Datum: the steering axis of a driverless truck; x to the rear, y from the midline, mm.

- Carries the rear contact bumper and a safety scanner behind the chassis.
- Chassis floor above: flat underside, M10 threads at (248, ±120) and (168, ±450), rear edge at x = 302 on the midline. A 6 mm skirt stands round its edge, level with its underside; the skirt's outer face is at y = ±640, and at x = 308 on the midline.
- The drive wheel swings in a round opening of radius 215 in that floor. Keep it free.
- Bumper strip: upright steel, 6 thick and 62 high, its lower edge level with the underside of what carries it. Its inner face runs at y = ±641 from x = 8, round corners of radius 194, to a rear arc of radius 1,194 that peaks at x = 413. Short straights, 22 degrees off square, join arc and corners.
- Scanner: stands on top, with two 6.6 holes at (361, ±62).
- Load: 10 kg of bumper and scanner, and a foot on the rim, 1,000 N.
- Indoors; 120 a year.

The bumper needs a shelf that follows its curve and hangs from four existing threads. One flat plate does that without a bend: 8 mm S235, laser-cut.

The outer edge matches the strip's inner face, so the strip can be welded on all round, from below. Along the sides the chassis skirt stands only 1 mm inside the strip, and a bead on top would keep the plate off the floor. The inner edge is cut away in a U. On the midline it stands at x = 226, 11 mm outside the wheel's opening.

A 1,000 N foot on the rim pulls down 165 mm behind the two rear bolts. Over 400 mm of width, less their holes, that gives 165,000 / 4,032 = 41 MPa.

Four 11 mm holes take M10 bolts from below, so the bumper comes off as a unit. The scanner's two M6 threads are tapped straight into the plate, where 8 mm gives 1.3 diameters of thread.

The part in build123d (millimetres):

```python
"""Bumper deck. x counts from the truck's load axle, 1,442 ahead of the steering axis; z = 0 is the plate's underside."""

import math
from build123d import *

SIDES = (-1, 1)  # near, far: the order of every pair of copies
CUT = Mode.SUBTRACT
CLEARANCE = {3: 3.4, 4: 4.5, 5: 5.5, 6: 6.6, 8: 9, 10: 11, 12: 13.5, 16: 17.5}  # ISO 273, medium


def paired(*points):
    """Each (x, y) on the near and on the far side."""
    return [(x, s * y) for x, y in points for s in SIDES]


GROUND = 70
HALF_W = 640
APEX = 1750
CORNER_R, REAR_R, REAR_ANGLE = 150, 1900, 15  # the drive end in plan: two corners and one wide arc
BULK_X = 1190
BUMPER_PLAN = dict(half=647, apex=1861, corner=200, rear=1200, angle=22)
BUMPER_X0 = 1450
BUMPER_T = 6
BUMPER_DECK_T = 8
BUMPER_BOLTS = paired((1690, 120), (1610, 450))


def on(places, pattern, z=0):
    """The places of a hole pattern on a unit, at that height above its foot."""
    return [place * Pos(x, y, z) for place in (places if isinstance(places, list) else [places]) for x, y in pattern]


def seen(places, axes="XY"):
    """Where places fall in a plate's sketch."""
    return [tuple(getattr(p.position, a) for a in axes) for p in places]


REAR_SCANNER_AT = Pos(1803, 0, GROUND)
REAR_SCANNER_SCREWS = [(0, -62), (0, 62)]


def outline(*points, mode=Mode.ADD):
    """A closed outline in the open sketch; a corner is (x, y) or (x, y, radius)."""
    face = Face(Wire.make_polygon([(x, y, 0) for x, y, *_ in points]))
    for x, y, *radius in points:
        if radius and radius[0]:
            face = face.fillet_2d(radius[0], [face.vertices().sort_by_distance((x, y, 0))[0]])
    add(face, mode=mode)


def symmetric(*points, mode=Mode.ADD):
    """An outline from its far half, mirrored about y = 0."""
    outline(*points, *[(x, -y, *r) for x, y, *r in reversed(points) if y], mode=mode)


def holes(d, points):
    with Locations(*points):
        Circle(d / 2, mode=CUT)


def plan(inset, x0, half=HALF_W, apex=APEX, corner=CORNER_R, rear=REAR_R, angle=REAR_ANGLE):
    """The drive end from above, so far inside its outer face: from x0 on the near side round to x0 on the far side."""
    w, a = half - inset, math.radians(angle)
    tip = apex - rear + (rear - inset) / math.cos(a)
    x = tip - w * math.tan(a)
    return [(x0, -w), (x, -w, corner - inset), (tip, 0, rear - inset), (x, w, corner - inset), (x0, w)]


with BuildPart() as p:
    with BuildSketch():
        outline(*plan(BUMPER_T, BUMPER_X0, **BUMPER_PLAN))
        symmetric((BULK_X, 585), (1545, 585, 40), (1580, 400, 60), (1668, 150, 60), (1668, 0), mode=CUT)
        holes(CLEARANCE[10], BUMPER_BOLTS)
        holes(6, seen(on(REAR_SCANNER_AT, REAR_SCANNER_SCREWS)))
    extrude(amount=BUMPER_DECK_T)

result = p.part
```
